The first reduction after a servo's motor needs a thin, fast wheel. All heights are in mm from its underside.

- Motor pinion: module 0.3, 8 teeth, shift +0.5, at 8.1 centres, teeth from z −1.3 to 1.2; ratio 46:8
- Carrier: a pinion on the wheel's own axis, 11 teeth of module 0.3, shift +0.5, tips ground to 3.7 from z −0.1 to 1.0, full teeth above; the wheel must turn with it and run true
- Room: a fixed post 7.3 from the axis on the motor's side, a shaft 7.45 from it on the other; floor at z −0.3; another wheel passes overhead at z 1.3
- Torque: 9.4 mN m at the motor pinion, about 0.05 N m here
- Speed: about 10,800 rpm, greased
- 20,000 a year

Little torque but much speed: the motor pinion pushes with only 9.4 / 1.2 = 7.8 N. A face of 1 mm carries that easily and leaves 0.3 mm below the wheel overhead.

The ratio gives 46 teeth. Shifted by −0.5 against the pinion's +0.5, they keep the centres at 8.1 mm and the tips at 14.1 mm, which leaves 0.25 mm to the post and 0.4 mm to the shaft.

A round press hole would grip over just 1 mm of length. Instead, the hole is broached as a star that takes the carrier's 11 shortened teeth, so shape carries the torque. It is 0.02 mm tight on their ground tips, which centre the wheel.

I turn the disc from 16MnCr5, broach and hob it, then case-harden it against wear at this speed. Hardening can warp so thin a disc, so both faces are ground flat afterwards.

CAD program (CadQuery, mm):

```python
"""First wheel."""

import math
import cadquery as cq


class Gear:
    def __init__(self, module, teeth, shift, addendum, backlash):
        self.module = module
        self.teeth = teeth
        self.shift = shift
        self.addendum = addendum
        self.backlash = backlash


FIRST_WHEEL = Gear(0.3, 46, -0.5, 1, 0.05)
FIRST_PINION = Gear(0.3, 11, 0.5, 0.9, 0.02)
PRESSURE_ANGLE = 20


def tip_d(gear):
    return gear.module * (gear.teeth + 2 * (gear.addendum + gear.shift))


def root_d(gear):
    return gear.module * (gear.teeth - 2.5 + 2 * gear.shift)


FIRST_STUB_D = 3.7
FIRST_FACE = 1
STUB_PRESS = 0.02  # a wheel's star is centred and gripped by the ground tips of the stub teeth
FIRST_PILOT = 2.95


def polar(r, degrees):
    return r * math.cos(math.radians(degrees)), r * math.sin(math.radians(degrees))


def teeth(gear, outer=None, inner=None):
    """Involute teeth between the diameters inner and outer, one of them on +X."""
    top, foot, pressure = (outer or tip_d(gear)) / 2, (inner or root_d(gear)) / 2, math.radians(PRESSURE_ANGLE)
    pitch_d = gear.module * gear.teeth
    base = pitch_d / 2 * math.cos(pressure)
    thickness = gear.module * (math.pi / 2 + 2 * gear.shift * math.tan(pressure)) - gear.backlash

    def half(r):
        roll = math.acos(min(base / r, 1))
        return math.degrees(thickness / pitch_d + math.tan(pressure) - pressure - math.tan(roll) + roll)

    start, step = max(base, foot), 360 / gear.teeth
    middle = (start + top) / 2
    outline = cq.Workplane("XY").moveTo(*polar(foot, -half(foot)))
    for at in (k * step for k in range(gear.teeth)):
        if start > foot:
            outline = outline.lineTo(*polar(start, at - half(start)))
        outline = (
            outline.threePointArc(polar(middle, at - half(middle)), polar(top, at - half(top)))
            .threePointArc(polar(top, at), polar(top, at + half(top)))
            .threePointArc(polar(middle, at + half(middle)), polar(start, at + half(start)))
        )
        if start > foot:
            outline = outline.lineTo(*polar(foot, at + half(foot)))
        outline = outline.threePointArc(polar(foot, at + step / 2), polar(foot, at + step - half(foot)))
    return outline.close()


def star(gear, stub_d, pilot):
    """The broached hole that grips a pinion's stub teeth."""
    return teeth(gear, stub_d - STUB_PRESS, pilot)


gear = FIRST_WHEEL
face = FIRST_FACE
hole = star(FIRST_PINION, FIRST_STUB_D, FIRST_PILOT)

result = teeth(gear).extrude(face).cut(hole.extrude(face))
```
